On top of a robot's turret a cable loom comes up out of the hollow main axis, arches to about 105 mm and leaves forward at 32 mm to the left. It needs a cover against spatter and knocks that one person can lift off. From the axis and the turret's top face, three M5 threads lie in 18 mm counterbores, 7 mm deep: one 128 mm back and 10 mm left, and two 118 mm right, 70 mm back and 50 mm forward. A motor begins 53 mm to the left. The turret's shoulder rises past the cover's height from 102 mm forward, between 70 mm right and 10 mm left. A conduit passes 120 mm behind and 120 mm to the right, 30 mm above the face, with a bend of 42.5 mm inner radius between. Only the middle of the face is milled; the rest is cast skin. The turret swings at 175°/s. The yearly need is 20.

Twenty hoods a year don't pay for a mould, so this one is laser sintered in PA12 and painted. It is a box of 210 × 151 mm with 3 mm walls, reaching 210 mm above the face. That leaves 7 mm to the motor, 7 mm to the shoulder and at least 4 mm to the conduit's straight runs. At the conduit's bend the hood's 12 mm corner all but touches it, so the conduit has to be eased outward there.

The front left corner is open to 135 mm high, where the loom leaves. A 10 × 40 mm slot vents the right wall.

The hood stands on three 16 mm posts that drop into the counterbores, and its rim stays 10 mm off the rough casting. Each post is 20 mm long under the screw head, to match a 20 mm shoulder screw. The shoulder tightens on the iron, so the plastic carries no preload and can't creep loose. The screw ears lie under the conduit, so the conduit has to come off before the hood.

The part in FreeCAD (millimetres):

```python
"""Turret hood."""

import FreeCAD as App
import Part
from FreeCAD import Vector

HOOD = dict(x=(-115, 95), y=(-105, 46), height=210, wall=3, lift=10, sunk=7, grip=20, vent=(-10, 140), screws=[(-128, 10), (-70, -118), (50, -118)])
CLEARANCE = {3: 3.4, 4: 4.5, 5: 5.5, 6: 6.6, 8: 9, 10: 11, 12: 13.5, 16: 17.5, 20: 22, 24: 26}


def rods(d, z0, z1, spots):
    return [Part.makeCylinder(d / 2, z1 - z0, Vector(x, y, z0)) for x, y in spots]


def prism(x0, x1, y0, y1, radius, z0, z1):
    """An upright block with rounded corners."""
    box = Part.makeBox(x1 - x0, y1 - y0, z1 - z0, Vector(x0, y0, z0))
    return box.makeFillet(radius, [e for e in box.Edges if e.BoundBox.ZLength > 1])


def round_top(shape, z, radius):
    return shape.makeFillet(radius, [e for e in shape.Edges if abs(e.CenterOfMass.z - z) < 0.001])


(x0, x1), (y0, y1), wall = HOOD["x"], HOOD["y"], HOOD["wall"]
height, lift, sunk, screws = HOOD["height"], HOOD["lift"], HOOD["sunk"], HOOD["screws"]

hood = round_top(prism(x0, x1, y0, y1, 12, lift, height), height, 8)
for x, y in screws:
    tab = prism(x - 8, x + 16 if x < x0 else x + 8, y - 8, y + 16 if y < y0 else y + 8, 3, lift, lift + 6)
    hood = hood.fuse(tab).removeSplitter()
hood = hood.fuse(rods(16, -sunk, lift + 1, screws)).removeSplitter()

room = prism(x0 + wall, x1 - wall, y0 + wall, y1 - wall, 9, 0, height - wall)
room = round_top(room, height - wall, 5)
hood = hood.cut(room)

# way out for the loom
loom = Part.makeBox(x1 + 1 - 45, 100, 155, Vector(45, -20, -20))
loom = loom.makeFillet(15, [e for e in loom.Edges if e.BoundBox.XLength > 1])
hood = hood.cut(loom)

# upright vent slot, 10 wide and 40 long
x, z = HOOD["vent"]
a = Vector(x - 5, y0, z - 15)
b = Vector(x - 5, y0, z + 15)
c = Vector(x + 5, y0, z + 15)
d = Vector(x + 5, y0, z - 15)
slot = Part.Wire([
    Part.LineSegment(a, b).toShape(),
    Part.Arc(b, Vector(x, y0, z + 20), c).toShape(),
    Part.LineSegment(c, d).toShape(),
    Part.Arc(d, Vector(x, y0, z - 20), a).toShape(),
])
hood = hood.cut(Part.Face(slot).extrude(Vector(0, wall, 0)))

hood = hood.cut(rods(CLEARANCE[6], -sunk, lift + 6, screws))
hood = hood.cut(rods(11.5, HOOD["grip"] - sunk, lift + 6, screws))

result = hood
Part.show(result)
```
